A drone's rotor arm is an octagonal carbon tube, 47 mm across its inner flats, with a 2.5 mm wall. A metal root fitting grips its inboard end from outside. We need a piece inside the tube that keeps the root from crushing it and gives the root's screws something to hold.

Distances are from the tube's inboard end.
- The root covers 0 to 63 mm.
- Two M5 screws come in from opposite flats, top and bottom, at 16 mm.
- The rotor pulls up with 745 N at 863 mm.
- Power leads and a hose run through the middle: keep a 30 mm round way clear.
- The arm is outdoors, in spray and wash water, and carbon corrodes bare light metals.
- 8,000 a year.

The bending at the root's mouth is 745 N x 0.80 m = 596 N m, and it squeezes a thin carbon wall between the root's edge and nothing. So I back the wall with an octagonal sleeve, bonded in with a 0.2 mm glue line, which makes it 46.6 mm across flats.

The section is the same all along, so it is a 6061-T6 extrusion, sawn to 110 mm. That carries it 47 mm past the root's mouth, so the step in stiffness doesn't fall on the edge that grips.

A 2 mm wall is enough to back the tube but too thin for a thread. Two ribs, top and bottom, bring it to 6 mm there, more than one diameter of M5 thread. Between them 34.6 mm stays clear for the leads and hose. The holes are drilled and tapped after sawing. Anodising and the glue line keep the aluminium off the carbon.

The part in FreeCAD (millimetres):

```python
"""Tube liner. x runs outward along the arm, and the tube's inboard end lies at x = 17; z is up."""

from math import cos, radians, sin, tan
import FreeCAD as App
import Part
from FreeCAD import Vector

TUBE_START = 17
LINER_END, LINER_WALL, LINER_RIB, ROOT_SCREW_X, GLUE_LINE = 127, 2, 6, 33, 0.2  # the liner inside the tube's end
TUBE_AF = 52
TUBE_WALL = 2.5
ROOT_SCREW_D = 5


def polar(r, angle):
    return r * cos(radians(angle)), r * sin(radians(angle))


def bends(corners, r=0):
    """Lines and arcs through corners (y, z) or (y, z, radius), at the tube's inboard end."""
    spots, count, arcs = [Vector(TUBE_START, c[0], c[1]) for c in corners], len(corners), []
    for k, here in enumerate(spots):
        radius = corners[k][2] if len(corners[k]) > 2 else r
        back = (spots[k - 1] - here).normalize()
        on = (spots[(k + 1) % count] - here).normalize()
        half = back.getAngle(on) / 2
        reach = radius / tan(half)
        middle = here + (back + on).normalize() * (radius / sin(half) - radius)
        arcs.append((here + back * reach, middle, here + on * reach))
    edges = []
    for k, (start, middle, end) in enumerate(arcs):
        edges.append(Part.Arc(start, middle, end).toShape())
        edges.append(Part.LineSegment(end, arcs[(k + 1) % count][0]).toShape())
    return Part.Wire(edges)


def both_sides(half):
    """An outline from its half at y >= 0."""
    return half + [(-a, b, r) for a, b, r in half[::-1]]


def octagon(af, turn=22.5):
    return [polar(af / 2 / cos(radians(22.5)), turn + 45 * k) for k in range(8)]


LINER_AF = TUBE_AF - 2 * (TUBE_WALL + GLUE_LINE)


def liner():
    """Bonded inside the tube, so that the root can't crush it; two ribs take the screws."""
    (x, y), (u, v) = octagon(LINER_AF - 2 * LINER_WALL)[:2]
    rib = LINER_AF / 2 - LINER_RIB
    half = [(5, rib, 1), (u - 1, v, 1), (u + 1, v - 1, 1), (x, y, 4)]
    run = Vector(LINER_END - TUBE_START, 0, 0)
    outside = Part.Face(bends(octagon(LINER_AF), 12)).extrude(run)
    inside = Part.Face(bends(both_sides(half + [(a, -b, r) for a, b, r in half[::-1]]))).extrude(run)
    return outside.cut(inside)


# the screw holes go right through both ribs
screw_holes = Part.makeCylinder(ROOT_SCREW_D / 2, LINER_AF + 2, Vector(ROOT_SCREW_X, 0, -LINER_AF / 2 - 1))

result = liner().cut(screw_holes)
Part.show(result)
```
